Each tap has two of these, one in the hot and one in the cold supply, so 40,000 a year. They keep grit and backflow out of the line and join a hose to the angle valve.

Datum: the flat face at the hose end.
- Hose: M15x1 union nut, threaded 8 mm deep, with a 13.8 × 8 × 2 mm flat washer.
- Just inside that end: a non-return cartridge, 10 mm across and 11 mm long.
- Angle valve: G 3/8 male spigot, sealing on a 17.2 × 9 × 3 mm rubber washer.
- Strainer basket: 29 mm long, 9.4 mm across, with a 12 mm collar 4 mm long. It is pulled out for cleaning from the valve end.

Pressure 10 bar, water 60 °C, 5 l/min. Fitters tighten it with a spanner. The washer must not fall out while they do.

All the contents lie on one line, so this is a turned piece: CW617N bar, bored from both ends, with nickel plating because it stays in sight under the basin.

The hose end has the M15x1 thread and a 10 mm seat, 11 mm deep. The cartridge sits flush, and the hose's washer keeps it in.

From the other end come 6.5 mm of G 3/8 thread, a 17.2 mm groove for the washer, a collar seat and an 11 mm bore round the basket. The thread is narrower than the groove, so the washer stays captive and holds the strainer. The price is that a spigot must be at least 7.1 mm long to reach and squeeze it.

The outside is 21 mm, which leaves 1.9 mm round the groove: 17.2 / (2 × 1.9) = 4.5 MPa at 10 bar. Flats of 19 mm take the spanner. Total length is 58 mm.

The model, in OpenSCAD:

```openscad
// Filter housing.

$fn = 96;

LEAD = 0.4;
CHECK_D = 10;
CHECK_L = 11;
FILTER_D = 21;
FILTER_L = 58;
FILTER_AF = 19;
FILTER_HEX = 18;
UNION_D = 15;
FILTER_RELIEF = [13.5, -9, 2];
FILTER_OUTLINE = [
    [UNION_D - 1.2, 0],
    [UNION_D, -0.6],
    [UNION_D, FILTER_RELIEF[1] + FILTER_RELIEF[2]],
    [FILTER_RELIEF[0], FILTER_RELIEF[1] + FILTER_RELIEF[2]],
    [FILTER_RELIEF[0], FILTER_RELIEF[1]],
    [FILTER_D - 1, -9],
    [FILTER_D, -9.5],
    [FILTER_D, -FILTER_L]
];
INLET_D = 16.66;
INLET_L = 6.5;
INLET_WASHER = [17.2, 9, 3];
FILTER_INLET = [[INLET_D, INLET_L], [INLET_WASHER[0], INLET_L + INLET_WASHER[2]], [12.2, 13.5], [11, 44], [7, FILTER_L]];  // thread, groove, collar, basket, way
eps = 0.01;

// The solid inside a line of [diameter, z] points.
module turned(outline) {
    rotate_extrude()
        polygon([
            [0, outline[0][1]],
            for (p = outline) [p[0] / 2, p[1]],
            [0, outline[len(outline) - 1][1]]
        ]);
}

module hexagon() {
    translate([0, 0, -FILTER_HEX])
        linear_extrude(FILTER_HEX)
            difference() {
                circle(r = FILTER_D);
                circle(d = FILTER_AF / cos(30), $fn = 6);
            }
}

module check() {
    turned([
        [CHECK_D + 2 * LEAD, eps],
        [CHECK_D + 2 * LEAD, 0],
        [CHECK_D, -LEAD / tan(30)],
        [CHECK_D, -CHECK_L]
    ]);
}

module inlet() {
    turned([
        for (i = [0 : len(FILTER_INLET) - 1])
            let (
                d = FILTER_INLET[i][0],
                depth = FILTER_INLET[i][1],
                top = i == 0 ? -eps : FILTER_INLET[i - 1][1]
            )
            each [[d, top - FILTER_L], [d, depth - FILTER_L]]
    ]);
}

difference() {
    turned(FILTER_OUTLINE);
    hexagon();
    check();
    inlet();
}
```
